HF, HCl, H2O2 and NH4OH at 15 to 35 °C are moved by an air-driven pump, in which a flexible disc must part the liquid from the air side while its hub moves 4 mm either way, 225 times a minute. The rim lies in a seat of 128 mm diameter and is clamped outside a circle of 112 mm; the hub is clamped between pistons of 52 mm, round a collar of 18 mm. A fabric-reinforced rubber disc, 2 mm thick, lies against the air side and bears the 5 bar, both clamps leave 3.3 mm for the two discs together, no metal may touch the liquid, and 80 pieces are needed a year.

PTFE resists all four liquids but doesn't stretch like rubber. A flat disc would have to: its free ring is 30 mm wide, and a stroke of 4 mm lengthens it to √(30² + 4²) = 30.27 mm, or by 0.9 % through its whole section. Three round folds take up this length by bending instead.

The web is only 0.5 mm thick, since a thinner wall is strained less by the same bend. It can be so thin because the rubber disc bears the pressure, and a fold bridges just 6 mm of it. The folds have an inside radius of 3 mm and a pitch of 9.5 mm. They bulge toward the liquid, so that the flat feet between them stand on the rubber.

Rim and hub are 1.5 mm thick. With 2 mm of rubber they make 3.5 mm, and the clamps squeeze them by 0.2 mm. An outside diameter of 127.8 mm and a bore of 18.5 mm leave a little play.

On the liquid side, the eight inner corners where the web meets hub, rim and folds have a radius of 0.5 mm. The web bends there at every stroke, and cracks would start in sharp corners. The radii leave flats 1.8 mm wide between the folds, where sharp corners would leave 2.6 mm.

At 80 a year the disc is turned from solid PTFE on both sides. The life of the folds has to be tested.

CAD program (CadQuery, mm):

```python
"""Pump diaphragm. Its folds bulge toward the liquid, and their feet stand on the back-up diaphragm."""

import math

import cadquery as cq


def row(count, pitch, centre=0):
    return [centre + (k - (count - 1) / 2) * pitch for k in range(count)]


CHAMBER_D = 112
DIAPHRAGM_D = 128
DIAPHRAGM = 1.5
PISTON_D = 52
FOLD_PITCH, FOLD_R, FOLD_WEB = 9.5, 3, 0.5  # the end of a stroke strains the folds by 0.9 % in bending and 0.8 % round the hoop
FOLDS = row(3, FOLD_PITCH, (PISTON_D + CHAMBER_D) / 4)
CORNER_R = 0.5  # where the web meets hub, rim and folds: cracks would start in sharp corners
PISTON_COLLAR = 18
SPIGOT_PLAY = 0.2


def beaded(radii, thickness, free, beads, bead_r, web, corner_r):
    """Hub and rim are clamped; the thin web between them bends in its hollow beads, so that the PTFE isn't stretched."""
    outer_r = bead_r + web
    foot = math.sqrt((outer_r + corner_r)**2 - (web + corner_r)**2)  # half width of a bead with its corners, on the top of the web
    share = outer_r / (outer_r + corner_r)
    side, height = share * foot, share * (web + corner_r)  # where a corner runs into the bead

    section = cq.Workplane("XZ").moveTo(radii[0], 0)
    for r in beads:
        section = section.lineTo(r - bead_r, 0).threePointArc((r, bead_r), (r + bead_r, 0))
    section = (
        section.lineTo(radii[1], 0)
        .lineTo(radii[1], thickness)
        .lineTo(free[1], thickness)
        .lineTo(free[1], web + corner_r)
        .tangentArcPoint((free[1] - corner_r, web), relative=False)
    )
    for r in reversed(beads):
        section = (
            section.lineTo(r + foot, web)
            .tangentArcPoint((r + side, height), relative=False)
            .threePointArc((r, outer_r), (r - side, height))
            .tangentArcPoint((r - foot, web), relative=False)
        )
    return (
        section.lineTo(free[0] + corner_r, web)
        .tangentArcPoint((free[0], web + corner_r), relative=False)
        .lineTo(free[0], thickness)
        .lineTo(radii[0], thickness)
        .close()
        .revolve(360, (0, 0, 0), (0, 1, 0))
    )


bore = PISTON_COLLAR + 0.5

result = beaded((bore / 2, (DIAPHRAGM_D - SPIGOT_PLAY) / 2), DIAPHRAGM, (PISTON_D / 2, CHAMBER_D / 2), FOLDS, FOLD_R, FOLD_WEB, CORNER_R)
```
